We need a screw for the wire clamps of a terminal module: ten in each, 200,000 a year. Its tip stands on a fixed brass bar. A steel cage with an M3 x 0.5 thread climbs it and pulls the wire up against the bar.

Heights are in mm above the bar's top face, on the screw's axis. The top of the cage's threaded roof travels from 1.95 to 5.25. The plastic housing has a 3.2 hole up to a shoulder at 6.3, a 4.4 chamber up to 9.45, then a 3.6 access hole. The clamp is laid in sideways before the housing is closed.

Electricians use a 0.6 x 3.5 mm blade, 0.5 N m and up to 50 N of push. The screw must stay captive, and when backed right out it must turn idle, not jam against the housing. Cabinet air, -20 to +50 °C, occasional condensation.

At 0.5 N m an M3 screw pushes with about 0.5 / (0.2 x 0.003) = 830 N. On the 2.3 mm tip, 4.15 mm², that is 200 MPa. I choose boron steel, cold headed, hardened to 30 HRC and zinc plated against condensation. At 200,000 a year heading wastes far less steel than turning.

The tip is a plain pilot 0.7 mm long, thin enough to turn inside the cage's thread. Backed out 1.25 mm, the screw leaves the thread with its head still 0.2 mm under the access lip. If the thread ran to the tip, it would need 1.95 mm and the head would jam after 1.45.

The shank is 6.3 mm long, so the head reaches the shoulder as the tip meets the bar, and the housing helps to take the 50 N push. The thread ends 5.55 mm up, just past the cage's highest point.

The head is 4.2 mm across: it turns in the chamber but cannot pass the 3.6 mm access. Its slot, 0.7 wide and 0.9 deep, fits the blade.

The part in build123d (millimetres):

```python
"""Clamp screw."""

from build123d import *

THREAD = 3
SHANK_L = 6.3
PILOT_D = 2.3
PILOT_L = 0.7
HEAD_D, HEAD_H, HEAD_EDGE, SLOT_W, SLOT_DEPTH = 4.2, 1.7, 0.1, 0.7, 0.9


def corners(sketch, *points):
    return [sketch.vertices().sort_by_distance((*p, 0))[0] for p in points]


with BuildPart() as screw:
    with BuildSketch(Plane.XZ) as half:
        Polygon((0, 0), (PILOT_D / 2, 0), (PILOT_D / 2, PILOT_L - 0.1), (THREAD / 2, PILOT_L + 0.1), (THREAD / 2, SHANK_L),
                (HEAD_D / 2, SHANK_L), (HEAD_D / 2, SHANK_L + HEAD_H), (0, SHANK_L + HEAD_H), align=None)
        chamfer(corners(half, (HEAD_D / 2, SHANK_L + HEAD_H)), HEAD_EDGE)
    revolve()
    with Locations((0, 0, SHANK_L + HEAD_H)):
        Box(HEAD_D, SLOT_W, 2 * SLOT_DEPTH, mode=Mode.SUBTRACT)

result = screw.part
```
